Two return springs push a robotic mower's floating shell forward. In a hard collision they are too soft, and this part takes the end of the blow.
- Energy left for each side: 0.15 J, within the last 3 mm of the shell's 8 mm travel. Before that it must not touch.
- Spring: 8 mm outside, 6.4 mm inside, 30 mm long at rest. It needs a seat at its rear end.
- Trough in the lid: about 8.6 mm wide and open at the top, where a rib of the shell runs 1.2 mm above the spring. From the shell's paddle to the trough's end wall there are 32 mm at rest and 24 mm at full travel.
- The paddle is 3 mm thick where it presses, along the spring's axis.
- Outdoors, 0 to 50 °C, many thousands of blows.

The only free room is inside the spring, so the buffer is a peg with a head. The head is 8 mm across and 2 mm thick; it lies on the trough's end wall, and the spring seats on it.

The peg is 25 mm long. With the head that makes 27 mm in a 32 mm space, so the paddle meets it after 5 mm and squeezes it for the last 3 mm. That is 12% of its length, which polyurethane of 90 Shore A takes again and again.

0.15 J over 3 mm means a peak of about 100 N. On a peg of roughly 27 mm² that is 3.7 MPa. The tip bears more: the paddle covers only about 11 mm² of its flat end, and 16 mm² once the rounded edge is pressed flat, which makes 6 to 9 MPa. Such polyurethane breaks at 30 MPa or more, but the paddle's edges may cut into it over many blows. The true stiffness is to be tested, and the tip's wear with it.

So slender a peg bows sideways at about 7%, before the squeeze is over. The spring round it, the trough's walls and the shell's rib above stop it within 2 mm, so it goes on taking load.

It tapers from 6.2 mm at the head to 5.6 mm at the tip. It is thus centred in the 6.4 mm spring at its root and free at its end. Squeezed by 12%, it swells by 6.6% all along: to 6.0 mm at the tip, which stays free, but toward 6.6 mm near the head, where it presses into the coils. These shorten at the same rate, from 25 to 22 mm, so they hardly rub. The taper also lets it out of the injection mould.

The model, in build123d:

```python
"""Bumper buffer."""

import math
from build123d import *

ADD = Mode.ADD
APART = Mode.PRIVATE
BUMP_SPRING = (8, 0.8, 12, 42, 30)
BUFFER = (6, 25, 2)


def contour(corners, z=0, grow=0, on=Plane.XY):
    """The closed wire through corners (x, y, radius) at height z of a plane, moved outward by grow."""
    points = [Vector(c[0], c[1], z) for c in corners]
    hand = math.copysign(1, sum(a.X * b.Y - b.X * a.Y for a, b in zip(points, points[1:] + points[:1])))
    turns = []
    for k, p in enumerate(points):
        a, b = (p - points[k - 1]).normalized(), (points[(k + 1) % len(points)] - p).normalized()
        bend, out = math.atan2(a.cross(b).Z, a.dot(b)), Vector((a + b).Y, -(a + b).X).normalized() * hand
        p, convex = p + out * (grow / math.cos(bend / 2)), math.copysign(1, bend * hand)
        r = max(corners[k][2] + grow * convex, 0.3) if len(corners[k]) > 2 and corners[k][2] else 0
        leg = r * abs(math.tan(bend / 2))
        turns.append((p - a * leg, p - out * (convex * r * (1 / math.cos(bend / 2) - 1)), p + b * leg))
    edges = []
    for (start, middle, end), after in zip(turns, turns[1:] + turns[:1]):
        edges += [Edge.make_three_point_arc(start, middle, end)] if (end - start).length > 1e-6 else []
        edges += [Edge.make_line(end, after[0])] if (after[0] - end).length > 1e-6 else []
    return Wire(edges).moved(on.location)


def turn(profile, places=(Location(),), mode=ADD):
    """Revolves a profile (r, z, radius) about z, at each place."""
    body = revolve(Face(contour(profile, on=Plane.XZ)), Axis.Z, mode=APART)
    add([body.moved(p if isinstance(p, Location) else Pos(*p)) for p in places], mode=mode)


def turned(profile):
    """A plain round piece."""
    with BuildPart() as piece:
        turn(profile)
    return piece.part


# Polyurethane of 90 Shore A; the spring seats on its head
(d, length, head), r = BUFFER, BUMP_SPRING[0] / 2

result = turned([(0, -head), (r, -head), (r, 0), (d / 2 + 0.1, 0), (d / 2 - 0.2, length, 0.8), (0, length)])
```
